- Upper half of a clamp that holds one hydrophone on an underwater array. Datum: the stem's axis.
- The stem is 14 mm across and wears a rubber sleeve, 1.1 mm thick and 16 mm long.
- The lower half is there already: a flat face through the axis with a half-round seat of 15.7 mm. It has an M4 thread 12.5 mm to each side, square to the face.
- The hydrophone weighs 28 g, and water at 1 m/s pulls on it with less than 1 N. It must neither rattle nor be crushed, whoever tightens it.
- It is opened on deck to change a hydrophone.
- Seawater and sun; 24 a year.

The forces are tiny, so the task is an even, repeatable squeeze. The cap has the same 15.7 mm half-round seat as the lower half and closes flat on its face. The gap round the stem is then always 0.85 mm, which squeezes the 1.1 mm rubber by 23%. Once it is closed, extra torque only presses plastic on plastic.

With the 16 mm sleeve, however, it wouldn't close. Solid rubber keeps its volume, so almost a quarter of it would have to creep out at the ends of a gap less than 1 mm high. At 60 Shore A that takes about 10 kN, more than two M4 screws give, and the squeeze would again depend on who tightens them. The sleeve's designer is therefore asked to replace it in this clamp by two rings of the same rubber and thickness, each 3 mm long, one at each end of the seat. They have room to bulge, and about 0.3 kN closes the joint. A spare hydrophone needs two such rings as well. The model below shows only the cap.

PA12 printed from powder needs no mould, doesn't corrode, and forms seat and screw holes in one go. The block is 36 mm wide, 13 mm high and 16 mm long, which leaves 10 mm between the two rings, so that the stem can't rock.

The two M4 heads sit in pockets, 6 mm above the joint. Below them M4 × 12 screws have 6 mm left for the threads. Over the stem 5.15 mm of plastic remains, ample for this load. The shoulders have a 7 mm radius and the end edges 2 mm, so that leads and lines slide off.

The part in OpenSCAD (millimetres):

```openscad
// Clamp cap.

$fn = 96;

CLAMP_D = 15.7;  // it squeezes two rubber rings, each 3 mm long, one at each end of the seat
CLAMP_L = 16;
CLAMP_W = 36;
CLAMP_H = 13;
CLAMP_SCREW_X = 12.5;
CLAMP_EAR = 6;
CLAMP_DIMPLE = 2.5;
CLEAR = 4.5;  // M4
COUNTERBORE = 7.5;
PLASTIC_EDGE = 2;
eps = 0.01;

// For a cap screw whose head bears at z = 0.
module counterbored(depth, above) {
    translate([0, 0, -depth]) cylinder(d = CLEAR, h = depth + eps);
    cylinder(d = COUNTERBORE, h = above);
}

// A disc with rounded rims, centred on the origin.
module rounded_disc(r, length, edge_round) {
    rotate_extrude()
        hull() {
            translate([0, -length / 2]) square([r - edge_round, length]);
            for (side = [-1, 1])
                translate([r - edge_round, side * (length / 2 - edge_round)])
                    circle(edge_round);
        }
}

// A block that stands on y = 0, with rounded shoulders.
module block(width, height, corner, length, edge_round = 1) {
    intersection() {
        hull()
            for (x = [-1, 1], y = [-1, 1])
                translate([x * (width / 2 - corner), y * (height - corner), 0])
                    rounded_disc(corner, length, edge_round);
        translate([-width / 2 - 1, 0, -length / 2 - 1])
            cube([width + 2, height + 1, length + 2]);
    }
}

difference() {
    block(CLAMP_W, CLAMP_H, 7, CLAMP_L, PLASTIC_EDGE);

    translate([0, (CLAMP_D / 2 + CLAMP_H) / 2, CLAMP_L / 2 - CLAMP_DIMPLE])
        cylinder(d = CLAMP_DIMPLE, h = CLAMP_DIMPLE + eps);

    cylinder(d = CLAMP_D, h = CLAMP_L + 2 * eps, center = true);

    for (side = [-1, 1])
        translate([side * CLAMP_SCREW_X, CLAMP_EAR, 0])
            rotate([-90, 0, 0])
                counterbored(CLAMP_H, CLAMP_H);
}
```
